One ring closes a bicycle freehub and also houses the wheel's right-hand main bearing. Take the plane of the main balls as datum, outward positive: nine balls of 6.35 mm run there on a 19.2 mm circle, round a cone on the fixed axle. Twenty-five 3.175 mm balls run at -10 mm on a 26.1 mm circle and hold the sprocket sleeve on. The ring screws onto an M20 x 1 left-hand nose that ends at -5.5 mm, and stops on shims at -11.6 mm. A 17.6 mm bolt head inside reaches -3.5 mm. The sleeve's bore around it is 28.8 mm, with a dust cap from 3.1 mm. The bearing takes half of a 1,000 N wheel load plus chain pull, which at its peak brings the balls to their static limit. Yearly need: 200,000.

Putting both races in one piece leaves room for full-size main balls inside a 28.8 mm bore. The ring is 28.4 mm outside, and its main race opens to 25.8 mm, so the wall there is 1.3 mm. That and the ball pressure call for 16MnCr5, cold formed, turned, threaded, case hardened to 60 HRC and ground on both races. The race radii are 3.5 and 1.75 mm, slightly flatter than the balls, so each ball touches at one point. For the main balls this takes a countersink at the thread's outer end: seated in the race they reach -3.18 mm, but the race ends at -3.16 mm, and the thread's crests, 18.9 mm across, would carry a flat lip there in under the balls, which would ride on it by 0.02 mm. The countersink, 90 degrees and 20.6 mm wide where it meets the race, leaves the balls 0.05 mm clear of the race's edge; it ends at -4 mm, clear of the nose. The ring's inner end stops on the shims, so their thickness alone sets the small balls' play. A 20.2 mm mouth, 1 mm long, clears the run-out of the mating thread. Drag from the standing axle tightens a left-hand thread. Two opposite key slots, 3 mm wide and 1.5 mm deep, sit in the outer rim, which ends 0.3 mm short of the dust cap.

The part in CadQuery (millimetres):

```python
"""Screw cup."""

from math import cos, radians, sin, sqrt
import cadquery as cq

WIDTH = 135
LOCKNUT_T = 4
WASHER_T = 1
CONE_BACK = 14
BALL = 6.35
SMALL_BALL = 3.175
RACE, SMALL_RACE, BALL_PLAY = 3.5, 1.75, 0.01  # radii of the raceways
CUP_BORE = 25.8
CUP_RIM = 2.8
SEAT_D = 29.4
SHIFT = (RACE - BALL / 2 - BALL_PLAY) / sqrt(2)  # from a ball's centre to its raceway's, at 45 degrees of contact
SMALL_SHIFT = (SMALL_RACE - SMALL_BALL / 2 - BALL_PLAY) / sqrt(2)
BALL_R = CUP_BORE / 2 - RACE + SHIFT
SMALL_BALL_R = SEAT_D / 2 - SMALL_RACE + SMALL_SHIFT
RIGHT_BALLS = WIDTH - LOCKNUT_T - WASHER_T - CONE_BACK
SHELL_END = 88
OUTER_ROW = 18
CORE_END = 15.8
NOSE_D = 20
SHIMS = 2
SHIM_T = 0.3
SCREW_CUP_D, SLOT_W, SLOT_DEPTH, MOUTH_D, MOUTH_L = 28.4, 3, 1.5, 20.2, 1
MAIN_ROW = RIGHT_BALLS - SHELL_END
CUP_NOSE = CORE_END + SHIMS * SHIM_T - MAIN_ROW
END_CHAMFER = 0.5


def polar(radius, angle, centre=(0, 0)):
    return centre[0] + radius * cos(radians(angle)), centre[1] + radius * sin(radians(angle))


def raceway(centre, radius, start, end):
    """The first, middle and last points of a ball track, from angle start to angle end."""
    return [polar(radius, angle, centre) for angle in (start, (start + end) / 2, end)]


CUP_TRACK = (BALL_R - SHIFT, SHIFT)
SCREW_CUP_TRACK = (SMALL_BALL_R + SMALL_SHIFT, OUTER_ROW - MAIN_ROW - SMALL_SHIFT)
CUP_RACE = raceway(CUP_TRACK, RACE, 0, -75)
SCREW_CUP_RACE = raceway(SCREW_CUP_TRACK, SMALL_RACE, 180, 90)

r, shoulder = SCREW_CUP_D / 2, SCREW_CUP_RACE[2][1]
cup = (
    cq.Workplane("XZ")
    .moveTo(NOSE_D / 2, CUP_NOSE + MOUTH_L + 0.1)  # clears the thread's run-out
    .lineTo(MOUTH_D / 2, CUP_NOSE + MOUTH_L)
    .lineTo(MOUTH_D / 2, CUP_NOSE)
    .lineTo(SCREW_CUP_RACE[0][0], CUP_NOSE)
    .lineTo(*SCREW_CUP_RACE[0])
    .threePointArc(*SCREW_CUP_RACE[1:])
    .lineTo(r - END_CHAMFER, shoulder)
    .lineTo(r, shoulder + END_CHAMFER)
    .lineTo(r, CUP_RIM)
    .lineTo(CUP_BORE / 2, CUP_RIM)
    .lineTo(*CUP_RACE[0])
    .threePointArc(*CUP_RACE[1:])
    .lineTo(NOSE_D / 2, CUP_RACE[2][1] + NOSE_D / 2 - CUP_RACE[2][0])  # 90 degree countersink, clear of the balls; it runs on through the thread's crests to -4 mm
    .close()
    .revolve(360, (0, 0), (0, 1))
)

# slots for its key
slots = cq.Workplane("XY", origin=(0, 0, CUP_RIM)).box(2 * SCREW_CUP_D, SLOT_W, 2 * SLOT_DEPTH)

result = cup.cut(slots)
```
